Under a drone hangs a case with a life jacket in it; this is the door that lets the jacket fall. Datum: the case's axis; x toward the hinge, 37° above level; y aft; z up to the fixed half.

- Fixed half: 50.5 mm outer radius, y −252 to 220.
- Hinge: two 3 mm pins at x = 50, z = 0, centred on y = −126 and 169. From each centre, the fixed half's knuckles take 21 to 25 mm either way, and a spring coil −9 to 20.5 mm.
- Opens 55° against heels on the fixed half.
- Latch: two tongues, 1.9 x 5 mm, at x = −40, z 3 to 8, y = −113 and 206, each between lugs 6.1 mm apart.
- Jacket: 76 mm roll, y −98 to 178; it must not foul the latch.
- Latch load: 12 N in all at 5 g.
- Spray that gets in must run out, nose up or down. 40 a year.

The door continues the fixed half's outline: a half tube of 50.5 mm radius with a 1.3 mm wall. Sintered nylon gives the curved shell, eyes and knuckles in one piece, and at 40 a year no mould would pay.

Two eyes, 4.5 mm thick, reach up between the lugs with 0.8 mm on each side. Their slots are 0.8 mm wider than the tongue on both sides and below it, and flare at the mouths, so the tongue finds them although a printed door warps a little. At 6 N an eye, strength isn't the question.

One knuckle a hinge, 11.2 mm long, fills the space that the spring leaves. Its 3.5 mm bore turns freely on the pin. A heel on it meets the fixed half's at 55°.

Cross walls 1.5 mm thick at both ends of the jacket keep it out of the latch. They would also dam water, so a 5 mm drain lies on each side of both, at the lowest point of the tilted tube. Those four empty the jacket's bay either way, but not the two end bays: at 10°, water would stand 6 mm deep in the front one nose down, and 3 mm in the rear one nose up. So two more 5 mm drains lie on the same line, at y = −148 and 208; they serve up to 19° nose down, the slope of the nose.

CAD program (CadQuery, mm):

```python
"""Left tube door."""

import math
import cadquery as cq

LEAD_IN = 0.8
THICK_SHEET = 1.9
TUBE_R = 50.5
TUBE_SPLIT = 37
TUBE_NOSE, TUBE_NOSE_R, TUBE_SHOULDER, TUBE_TAIL = -252, 15, -150, 220
TUBE_WALL = 1.3
HINGE_GAP, LATCH_GAP = 3.4, 0.4
DRAIN_D = 5
DRAINS = (-148, -108, -97, 177, 190, 208)  # on both sides of each cross wall, and toward nose and tail in the end bays
HINGE_X, HINGES, HINGE_PIN, HINGE_LENGTH, KNUCKLE_D = 50, (-126, 169), 3, 50, 7
DOOR_OPEN = 55  # the jacket falls clear, and the door swings out short of the front leg
SPRING_WIRE, SPRING_R, SPRING_COILS, SPRING_PITCH, SPRING_LEG, SPRING_LEAN, SPRING_Y = 1, 2.7, 20, 1.4, 14, 35, 5.75
BOLT_X = -40
BOLT_LOW = 3
BOLT_H = 5
CATCHES = (-113, 206)
EYE_WIDTH = 4.5
JACKET_FROM = -98
JACKET_LENGTH = 276


def polar(radius, angle):
    return radius * math.cos(math.radians(angle)), radius * math.sin(math.radians(angle))


def block(x0, x1, y0, y1, z0, z1):
    return cq.Workplane("XY").box(x1 - x0, y1 - y0, z1 - z0, centered=False).translate((x0, y0, z0))


def hinge_rod(diameter, y0, y1):
    return cq.Workplane("XZ", origin=(HINGE_X, y0, 0)).circle(diameter / 2).extrude(y0 - y1)


def prism_along_y(corners, y0, y1):
    return cq.Workplane("XZ", origin=(0, y0, 0)).polyline(corners).close().extrude(y0 - y1)


def tube_body(inset):
    corners = [(0, TUBE_NOSE, 0), (TUBE_NOSE_R, TUBE_NOSE, 18), (TUBE_R, TUBE_SHOULDER, 50), (TUBE_R, TUBE_TAIL, 12), (0, TUBE_TAIL, 0)]
    points = [cq.Vector(x, y, 0) for x, y, _ in corners]
    normals = [(b - a).cross(cq.Vector(0, 0, 1)).normalized() for a, b in zip(points, points[1:])]
    outline = cq.Workplane("XY").moveTo(0, TUBE_NOSE + inset)
    for point, (_, _, radius), n0, n1 in zip(points[1:-1], corners[1:-1], normals, normals[1:]):
        centre = point - (n0 + n1) * (radius / (1 + n0.dot(n1)))
        start = centre + n0 * (radius - inset)
        middle = centre + (n0 + n1).normalized() * (radius - inset)
        end = centre + n1 * (radius - inset)
        outline = outline.lineTo(start.x, start.y).threePointArc((middle.x, middle.y), (end.x, end.y))
    return outline.lineTo(0, TUBE_TAIL - inset).close().revolve(360, (0, 0), (0, 1))


def about_hinge(radius, angle):
    x, z = polar(radius, angle)
    return HINGE_X + x, z


SPRING_WIDTH = (SPRING_COILS + 2 * SPRING_LEAN / 360) * SPRING_PITCH
KNUCKLES = [(-25, -21), (21, 25)]  # along the pin: the shell's two
DOOR_KNUCKLE = (-20.7, -9.5)


def tube_half(mid_wall):
    """The door's half of the tube, with its hinges."""
    split_line = [(-60, -LATCH_GAP / 2), (-TUBE_R, -LATCH_GAP / 2), (TUBE_R - 5, -HINGE_GAP / 2), (60, -HINGE_GAP / 2)]
    seat = cq.Vector(*about_hinge(SPRING_R + SPRING_WIRE / 2, SPRING_LEAN))
    leg, out = cq.Vector(*polar(1, 90 + SPRING_LEAN)), cq.Vector(*polar(1, SPRING_LEAN))
    pad = [seat + leg * (SPRING_LEG - 5), seat + leg * (SPRING_LEG + 1), seat + leg * (SPRING_LEG + 1) + out * 6, seat + leg * (SPRING_LEG - 5) + out * 6]

    half = tube_body(0).cut(tube_body(TUBE_WALL))
    for y in HINGES:  # a rib spreads each hinge's load into the wall
        rib = prism_along_y([(45, 0), (52, 0), (52, -37), (35, -37)], y + KNUCKLES[0][0] + 1, y + DOOR_KNUCKLE[1] - 0.5)
        half = half.union(rib.intersect(mid_wall))
    half = half.intersect(prism_along_y([*split_line, (60, -60), (-60, -60)], -300, 300))

    for y in HINGES:
        half = half.cut(hinge_rod(KNUCKLE_D + 0.8, y - HINGE_LENGTH / 2 - 0.3, y + HINGE_LENGTH / 2 + 0.3))
        # the spring's leg passes through a slit and bears on a pad
        bearing = prism_along_y([(p.x, -p.y) for p in pad], y + SPRING_Y - SPRING_WIDTH / 2 - 2, y + SPRING_Y + SPRING_WIDTH / 2 + 2)
        half = half.union(bearing.intersect(mid_wall))
        for end in (1, -1):
            middle = y + SPRING_Y + end * SPRING_WIDTH / 2
            half = half.cut(prism_along_y([(46, 0), (54, 0), (54, -9), (46, -9)], middle - 1, middle + 1))
        y0, y1 = y + DOOR_KNUCKLE[0], y + DOOR_KNUCKLE[1]
        half = half.union(hinge_rod(KNUCKLE_D, y0, y1))
        half = half.union(
            prism_along_y([(HINGE_X - 3, 0), (HINGE_X + 1, 0), (HINGE_X, -6), (HINGE_X - 2, -8), (HINGE_X - 5.5, -8), (HINGE_X - 5.5, -2)], y0, y1)
        )
        # two heels meet when the door is open
        heel = [about_hinge(2, -DOOR_OPEN / 2), about_hinge(6.5, -DOOR_OPEN / 2), (HINGE_X - 1, -9), (HINGE_X - 1, -4.1), about_hinge(2, -70)]
        half = half.union(prism_along_y(heel, y0, y1))
        half = half.cut(hinge_rod(HINGE_PIN + 0.5, y - HINGE_LENGTH / 2 - 0.2, y + HINGE_LENGTH / 2 + 0.2))
    return half


def bolt_way(y0, y1, beside, below, above):
    """A slot for a tongue of the bolt, with a lead-in all round each mouth."""
    width, height = THICK_SHEET + 2 * beside, BOLT_H + below + above
    return (
        cq.Workplane("XZ", origin=(BOLT_X, y0, BOLT_LOW + (BOLT_H + above - below) / 2))
        .rect(width + 2 * LEAD_IN, height + 2 * LEAD_IN)
        .workplane(offset=-LEAD_IN)
        .rect(width, height)
        .workplane(offset=-(y1 - y0 - 2 * LEAD_IN))
        .rect(width, height)
        .workplane(offset=-LEAD_IN)
        .rect(width + 2 * LEAD_IN, height + 2 * LEAD_IN)
        .loft(ruled=True)
    )


LATCH_EYES = [(y - EYE_WIDTH / 2, y + EYE_WIDTH / 2) for y in CATCHES]


def make_left_tube_door():
    top = BOLT_LOW + BOLT_H + 3
    mid_wall = tube_body(TUBE_WALL / 2)
    door = tube_half(mid_wall)
    # the two eyes that the bolt holds
    eye = [(BOLT_X + 4, top), (BOLT_X - 4.5, top), (BOLT_X - 4.5, -1), (-52, -3), (-52, -24), (BOLT_X - 2, -24), (BOLT_X + 4, -4)]
    for y0, y1 in LATCH_EYES:
        door = door.union(prism_along_y(eye, y0, y1).intersect(mid_wall))
        door = door.cut(bolt_way(y0, y1, 0.8, 0.8, 0.1))
    # two cross walls keep the jacket out of the catches; each of the three bays drains at both ends, nose up or nose down
    for y in (JACKET_FROM - 4.5, JACKET_FROM + JACKET_LENGTH + 3):
        door = door.union(block(-TUBE_R, 42, y, y + 1.5, -TUBE_R, -1).intersect(mid_wall))
    drains = (
        cq.Workplane("XY", origin=(0, 0, -TUBE_R - 3))
        .pushPoints([(0, y) for y in DRAINS])
        .circle(DRAIN_D / 2)
        .extrude(6)
        .rotate((0, 0, 0), (0, 1, 0), TUBE_SPLIT)
    )
    return door.cut(drains)


result = make_left_tube_door()
```
